Cooling water for a welding head is shared out by two manifolds, one for supply and one for return. One tube design should serve both.

Each has twelve outlets of 3 L/min for welding guns and three of 7 L/min for transformers, at 4 bar. All face down. The gun outlets take small taps with an M10 x 1 stud, 6 mm long, and an 18 mm wide body. The transformer outlets take hose barbs with an M12 x 1.5 stud, also 6 mm long, and a 17 mm hexagon. The tubes hang side by side, 34 mm apart from centre to centre, and an operator must reach the taps of the rear one. End plates are separate parts. With them, the length may be up to 1,050 mm. Guns stand 95 mm apart below. The water is treated, but the air is damp. We need 24 tubes a year.

All 57 L/min enter at one end, so the bore comes first. A 30 x 50 x 6 mm rectangular tube has 18 x 38 mm inside, where the whole flow moves at 1.4 m/s. That is slow enough to feed the outlets evenly. Its flat underside seats the fittings' seals.

The 6 mm wall is there for the threads: it matches the 6 mm studs, so no bosses need welding on. At 4 bar it is hardly stressed. Stainless steel 304 resists both the water and the damp.

The tube is sawn to 976 mm and drilled in a jig. Twelve M10 x 1 holes stand 80 mm apart, with the three M12 x 1.5 holes midway between taps. The tap row is 20 mm off centre. Turned end for end, the second tube has its taps 40 mm out of step with the first, so fingers reach nine of the rear taps between the front ones. The other three stand behind a transformer's hose barb and are harder to reach.

The part in CadQuery (millimetres):

```python
"""Manifold tube."""

import cadquery as cq


def row(count, pitch, middle=0):
    return [middle + (k - (count - 1) / 2) * pitch for k in range(count)]


GUNS = 12
MANIFOLD_TUBE = (30, 50, 6)
MANIFOLD_L = 976
TAP_X = row(GUNS, 80, -20)
TAP_THREAD = (10, 1)
BRANCH_X, BRANCH_THREAD = (-340, -20, 380), (12, 1.5)  # one branch to each transformer


def holes(xs, d, depth):
    """Plain holes up through the bottom wall; at a thread's size, tapped through."""
    return (
        cq.Workplane("XY", origin=(0, 0, -MANIFOLD_TUBE[1] / 2))
        .pushPoints([(x, 0) for x in xs])
        .circle(d / 2)
        .extrude(depth)
    )


w, h, wall = MANIFOLD_TUBE

# a sharp-cornered, laser-welded section
tube = (
    cq.Workplane("YZ")
    .workplane(offset=-MANIFOLD_L / 2)
    .rect(w, h)
    .rect(w - 2 * wall, h - 2 * wall)
    .extrude(MANIFOLD_L)
)
tube = tube.cut(holes(TAP_X, TAP_THREAD[0], wall))
tube = tube.cut(holes(BRANCH_X, BRANCH_THREAD[0], wall))

result = tube
```
